The body of a pneumatic parallel gripper holds one piston and guides two jaws, at up to 8 bar, indoors and dry. Heights are from the robot face. The piston is 44.6 mm across; its 2.5 mm seal cord sits on a 40.8 mm groove floor and travels from 13.75 to 23.75 mm. Opening air must enter below that track, closing air above it. A cover 54 mm long and 6 mm deep closes the bottom; its 45.88 mm spigot reaches up to 9.5 mm and seals in this part with an O-ring at 7.7 mm. A bush of 15.04 mm presses in from the cylinder against a shoulder at 28 mm. Above it an 11 mm wide wedge meets two steel jaws of T-section, 27.34 x 12.44 mm with a 14.7 mm neck, soles at 34.5 mm, which reach 50 mm either side of centre. Robot screws stand at 66 x 38 mm; M8 switches look up at steel cams in the jaws' soles, 44.2 mm from centre. Thickness is limited to 55 mm. We need 1,500 a year.

The jaws slide directly on this part, so it is 7075-T6, milled from bar and hard anodised.

- **Bore:** 45 mm leaves 2.1 mm for the 2.5 mm cord, a 16 percent squeeze. A thickness of 50 mm leaves 2.5 mm walls, 2.2 mm behind a label's recess and 2.0 mm at the entry, where 8 bar gives 0.8 x 46 / 4 = 9 MPa.
- **Entry:** it is widened to 46 mm up to 11.2 mm, so the seal passes the opening-air notch unsqueezed. Closing air enters at 26.5 mm, above the track.
- **T-slot:** 27.4 x 12.5 mm, with a 15 mm neck. The middle 14 mm of its floor is 0.3 mm lower to clear the wedge.
- **Outline:** the guide is 100 mm long for the jaws, but the cylinder part only 80 mm. The overhangs start at 27.5 mm and take the switches from below.

The robot screws' counterbores leave 0.8 mm to the T-slot, and the switch holes 0.7 mm to the stepped ends.

The part in CadQuery (millimetres):

```python
"""Housing."""

import cadquery as cq
from math import radians, tan


class Drilling:
    def __init__(self, spots, d, depth, thread=0, tapped=0, mouth=0):
        self.spots, self.d, self.depth = spots, d, depth
        self.thread, self.tapped, self.mouth = thread, tapped, mouth


DRILL_POINT, REAM_STOCK = 140, 0.2
G18 = 9.728
G18_CORE = 8.8


def pair(x, y):
    return [(-x, y), (x, y)]


def four(x, y):
    return [(-x, -y), (x, -y), (x, y), (-x, y)]


GUIDE_L, BASE_L, THICK, HEIGHT = 100, 80, 50, 54
OVERHANG_Z, BEVEL = 27.5, 9
CORNER_ANGLE, CORNER_BLEND, END_BLEND = 30, 3, 0.5
END_STEP_L, END_STEP_H = 1, 3
EDGE = 0.3
SLOT_W, SLOT_Z, SLOT_H, NECK_W = 27.4, 34.5, 12.5, 15  # the T-slot cutter leaves its corners sharp
RELIEF_W, RELIEF_DEPTH, LIP_CHAMFER = 14, 0.3, 0.7  # the relief clears the wedge's head
COVER_L, COVER_T, COVER_PLAY = 54, 6, 0.2
BORE_D = 45
ROOF_Z = 28
BUSH_SEAT_D = 15  # H7, in line with the bore
ENTRY_D, ENTRY_Z, ENTRY_LEAD_IN = 46, 11.2, 0.7  # the piston seal passes the air notch unsqueezed
NOTCH_D, NOTCH_X, NOTCH_H = 16, 18.5, 2  # lets the opening air in under the piston
MOUNT_X, MOUNT_Y, CROSS_Z = 33, 19, 25
PORT_X, PORT_Z = 24, 14
FEED_X, FEED_Z = -21, 26.5
RISER_X, RISER_Y, RISER_SEAT_D = -22.5, 15, 5.1  # way of the closing air
SENSOR_X = 44.2
LABEL_DEPTH = 0.3
NAME_PLATE, NAME_PLATE_Z = (44, 11.5), 37.3
TYPE_PLATE, TYPE_PLATE_Z = (25, 9.5), 27.3
BASE_FACE = cq.Plane((0, 0, 0), (1, 0, 0), (0, 0, -1))
CHANNEL_FACE = cq.Plane((0, 0, COVER_T), (1, 0, 0), (0, 0, -1))
TOP_FACE = cq.Plane((0, 0, HEIGHT), (1, 0, 0), (0, 0, 1))
M5_FACE = cq.Plane((0, THICK / 2, 0), (-1, 0, 0), (0, 1, 0))
G18_FACE = cq.Plane((0, -THICK / 2, 0), (1, 0, 0), (0, -1, 0))
END_FACES = {side: cq.Plane((side * BASE_L / 2, 0, 0), (0, side, 0), (side, 0, 0)) for side in (-1, 1)}
MOUNT_THREADS = Drilling(four(MOUNT_X, MOUNT_Y), 5.1, 16, 6, 12, 6.6)
MOUNT_CLEARANCES = Drilling(MOUNT_THREADS.spots, 5.5, HEIGHT - MOUNT_THREADS.tapped - 1)
MOUNT_COUNTERBORES = Drilling(MOUNT_THREADS.spots, 9, 18)
BASE_DOWELS = Drilling(pair(MOUNT_X, 0), 5, 7, mouth=5.8)  # 5 H7 for ISO 2338 dowels
COVER_THREADS = Drilling(four(16, 21), 3.3, 10, 4, 8, 4.4)
RISER = Drilling([(RISER_X, RISER_Y)], 2.5, FEED_Z - COVER_T + 1)
PLATE_THREADS = Drilling(four(7, 10.5), 2.5, 9, 3, 8, 3.4)
SENSOR_HOLES = Drilling(pair(SENSOR_X, 0), 8.2, HEIGHT - OVERHANG_Z + 1)  # for flush M8 proximity switches, range 1.5, set 0.5 under the cams
CROSS_HOLES = Drilling(pair(MOUNT_X, CROSS_Z), 6.6, 32, mouth=7)
FACE_DOWELS = Drilling(pair(25, CROSS_Z), 5, 7, mouth=5.6)  # 5 H7 for ISO 2338 dowels
M5_PORTS = Drilling(pair(PORT_X, PORT_Z), 4.2, 14, 5, 6, 5.4)  # ISO 261 M5 air ports
CROSS_COUNTERBORES = Drilling(pair(MOUNT_X, CROSS_Z), 11, 20, mouth=11.4)
G18_PORTS = Drilling(pair(PORT_X, PORT_Z), G18_CORE, 11.4, G18, 9.8, 10.2)
PORT_LINKS = Drilling(pair(26, 12.4), 3.5, 40)  # join each G1/8 port to the M5 port opposite
FEED_PLUG = Drilling([(FEED_X, FEED_Z)], 4.2, 10.5, 5, 7.7, 5.4)
FEED = Drilling([(FEED_X, FEED_Z)], 2.5, THICK / 2)
PURGE = Drilling([(0, 38)], 4.2, 12.5, 5, 7.7, 5.4)  # grease and purge hole into the guide
SENSOR_CLAMPS = Drilling(pair(44.5, 31), 4.5, 13)
CLAMP_THREADS = Drilling(SENSOR_CLAMPS.spots, 3.3, THICK / 2, 4, 23)  # for the M4 screw that comes with a switch
BRACKET_THREADS = {side: Drilling([(side * 6.5, 14), (side * 6.5, 21.5)], 2.5, 7.5, 3, 6, 3.4) for side in (-1, 1)}
FACE_SEAL_DEPTH, BUSH_SEAL_ROOM_D = 0.8, 17.6
RISER_SEAT = Drilling(RISER.spots, RISER_SEAT_D, FACE_SEAL_DEPTH)
UP = (True, True, False)


def drill(body, face, holes, flat=False):
    """Cuts a Drilling into the body."""
    r = holes.d / 2
    wide = (holes.thread or holes.d) / 2
    profile = [(0, 0)]
    if holes.mouth:
        profile += [(holes.mouth / 2, 0), (wide, wide - holes.mouth / 2)]
    else:
        profile += [(wide, 0)]
    if holes.thread:
        profile += [(wide, -holes.tapped), (r, -holes.tapped)]
    point = 0 if flat else r / tan(radians(DRILL_POINT / 2))
    profile += [(r, -holes.depth), (0, -holes.depth - point)]
    tool = cq.Workplane("XZ").polyline(profile).close().revolve(360, (0, 0, 0), (0, 1, 0)).val()
    return body.cut(cq.Workplane(face).pushPoints(holes.spots).eachpoint(lambda loc: tool.moved(loc), True))


def pilot(holes):
    """The drilling that goes before a reamer."""
    return Drilling(holes.spots, holes.d - REAM_STOCK, holes.depth + 1)


def ream(body, face, holes):
    body = drill(body, face, pilot(holes))
    return drill(body, face, holes, flat=True)


def block(length, z0, z1):
    """A block of full thickness that is centred across X and Y."""
    return cq.Workplane(origin=(0, 0, z0)).box(length, THICK, z1 - z0, centered=UP)


def mirrored(half):
    """A whole outline from its right half."""
    return half + [(-a, b) for a, b in reversed(half)]


def guide_outline():
    cut = (GUIDE_L - BASE_L) / 2 * tan(radians(CORNER_ANGLE))
    return mirrored([(BASE_L / 2, -THICK / 2), (GUIDE_L / 2, cut - THICK / 2), (GUIDE_L / 2, THICK / 2 - cut), (BASE_L / 2, THICK / 2)])


# Cylinder section with the cover channel
housing = (
    block(BASE_L, 0, OVERHANG_Z)
    .cut(block(COVER_L + COVER_PLAY, 0, COVER_T))
    .edges("<Z")
    .chamfer(EDGE)
)

# Guide section, stepped under its ends, with cut-back corners and bevels
plan = (
    cq.Workplane()
    .polyline(guide_outline())
    .close()
    .extrude(HEIGHT)
    .edges("|Z and (<Y or >Y)")
    .fillet(CORNER_BLEND)
    .edges("|Z and (<X or >X)")
    .fillet(END_BLEND)
)
gable = mirrored([(THICK / 2 + 1, 0), (THICK / 2 + 1, HEIGHT - BEVEL - 1), (THICK / 2 - BEVEL - 1, HEIGHT + 1)])
housing = (
    housing
    .union(block(GUIDE_L - 2 * END_STEP_L, OVERHANG_Z, HEIGHT))
    .union(block(GUIDE_L, OVERHANG_Z + END_STEP_H, HEIGHT))
    .intersect(plan)
    .intersect(cq.Workplane("YZ").polyline(gable).close().extrude(GUIDE_L, both=True))
)

# T-slot
slot = mirrored([(RELIEF_W / 2, SLOT_Z - RELIEF_DEPTH), (RELIEF_W / 2, SLOT_Z), (SLOT_W / 2, SLOT_Z), (SLOT_W / 2, SLOT_Z + SLOT_H),
                 (NECK_W / 2 + LIP_CHAMFER, SLOT_Z + SLOT_H), (NECK_W / 2, SLOT_Z + SLOT_H + LIP_CHAMFER),
                 (NECK_W / 2, HEIGHT - EDGE), (NECK_W / 2 + EDGE, HEIGHT)])
housing = housing.cut(cq.Workplane("YZ").polyline(slot).close().extrude(GUIDE_L, both=True))

# Cylinder and seat of the stem bush
bore, seat, room, room_z = BORE_D / 2, BUSH_SEAT_D / 2, BUSH_SEAL_ROOM_D / 2, ROOF_Z + FACE_SEAL_DEPTH
entry, ramp = ENTRY_D / 2, tan(radians(CORNER_ANGLE))
cylinder = [(0, COVER_T), (entry + ENTRY_LEAD_IN * ramp, COVER_T), (entry, COVER_T + ENTRY_LEAD_IN), (entry, ENTRY_Z),
            (bore, ENTRY_Z + (entry - bore) / ramp), (bore, ROOF_Z), (room, ROOF_Z), (room, room_z),
            (seat + EDGE, room_z), (seat, room_z + EDGE), (seat, SLOT_Z), (0, SLOT_Z)]
housing = housing.cut(cq.Workplane("XZ").polyline(cylinder).close().revolve(360, (0, 0, 0), (0, 1, 0)))
housing = housing.cut(cq.Workplane(origin=(NOTCH_X, 0, ENTRY_Z - NOTCH_H)).circle(NOTCH_D / 2).extrude(NOTCH_H))

# Holes, face by face
housing = drill(housing, BASE_FACE, MOUNT_THREADS)
housing = ream(housing, BASE_FACE, BASE_DOWELS)
housing = drill(housing, CHANNEL_FACE, COVER_THREADS)
housing = drill(housing, CHANNEL_FACE, RISER)
housing = drill(housing, CHANNEL_FACE, RISER_SEAT, flat=True)
housing = drill(housing, TOP_FACE, MOUNT_COUNTERBORES, flat=True)
housing = drill(housing, TOP_FACE, MOUNT_CLEARANCES)
housing = drill(housing, TOP_FACE, PLATE_THREADS)
housing = drill(housing, TOP_FACE, SENSOR_HOLES)
housing = drill(housing, M5_FACE, CROSS_HOLES)
housing = drill(housing, M5_FACE, M5_PORTS)
housing = ream(housing, M5_FACE, FACE_DOWELS)
for holes in (CROSS_COUNTERBORES, G18_PORTS, SENSOR_CLAMPS):
    housing = drill(housing, G18_FACE, holes, flat=True)
for holes in (PORT_LINKS, FEED_PLUG, FEED, PURGE, CLAMP_THREADS):
    housing = drill(housing, G18_FACE, holes)
for side, face in END_FACES.items():
    housing = drill(housing, face, BRACKET_THREADS[side])

# Seats of the two plates
for face, size, z in ((M5_FACE, NAME_PLATE, NAME_PLATE_Z), (G18_FACE, TYPE_PLATE, TYPE_PLATE_Z)):
    housing = housing.cut(cq.Workplane(face).center(0, z).slot2D(*size).extrude(-LABEL_DEPTH))

result = housing
```
